- The rod links a damper's piston to the pin eye above it, in a prosthetic knee.
- Measured down from the pin's centre, rod fully out: the eye's end face is at 17 mm and its M8 × 1 thread opens into the pin's bore at 5 mm; the piston's upper face is at 75.1 mm and its M8 × 1 thread ends at 84.7 mm.
- Between them the rod runs in a lined 10 mm guide and a polyurethane seal for 10 mm. The seal's lower edge is at 73.3 mm.
- Stroke 28 mm, about three million strides over its life.
- Push of 10 kN at worst. The damper is 187 mm from pin to pin.
- Oil inside, sweat and dust outside.
- 6,000 a year.

A seal that makes millions of strokes needs a hard, smooth rod that doesn't rust. Stainless 420 can be hardened, so the rod is turned, induction-hardened between the threads and ground to 9.97 mm. The threads stay soft and tough.

Buckling isn't a worry. Even if the whole 187 mm were bare 10 mm rod, it would hold about 28 kN.

The rod is 77.3 mm long and both ends are alike, so it can't be fitted the wrong way round. Each end has 8 mm of thread, an undercut and a shoulder that meets its neighbour. The undercut is 6.6 mm across, the weakest section: 10 kN / 34 mm² = 290 MPa if the thread takes it all.

The lead-in behind each shoulder is only 1 mm long, so with the rod fully out the seal still rides on ground steel. At the top the tip stops 2.4 mm short of the pin.

CAD program (CadQuery, mm):

```python
"""Piston rod. Its lower tip is on z = 0, 84.7 mm under the pin's centre with the rod fully out; z points up to the eye."""

import math
import cadquery as cq

EYE = (-25, 1.5)  # rod eye from the knee axis, x and z
PIVOT_Z = -184  # lower damper pivot from the knee axis
DAMPER_L = math.hypot(EYE[0], EYE[1] - PIVOT_Z)
ROD_D, ROD_THREAD, ROD_THREAD_L = 10, 8, 9.6
EYE_SHANK = 17
PISTON_Z = 97
PISTON_CUP = 5.5
SHAFT_PLAY = 0.03
ROD_END = PISTON_Z + PISTON_CUP
ROD_L = DAMPER_L - EYE_SHANK + ROD_THREAD_L - ROD_END


def turned(profile):
    """A solid of revolution about z from its radii and heights."""
    return cq.Workplane("XZ").polyline(profile).close().revolve(360, (0, 0, 0), (0, 1, 0))


def rod_end():
    """One threaded end of the piston rod, from its tip."""
    r = ROD_THREAD / 2
    return [
        (0, 0),
        (r - 0.7, 0),
        (r, 0.7),
        (r, ROD_THREAD_L - 1.6),
        (r - 0.7, ROD_THREAD_L - 1.6),
        (r - 0.7, ROD_THREAD_L),
        (ROD_D / 2 - 0.4, ROD_THREAD_L),
        ((ROD_D - SHAFT_PLAY) / 2, ROD_THREAD_L + 1),
    ]


result = turned(rod_end() + [(r, ROD_L - z) for r, z in rod_end()[::-1]])
```
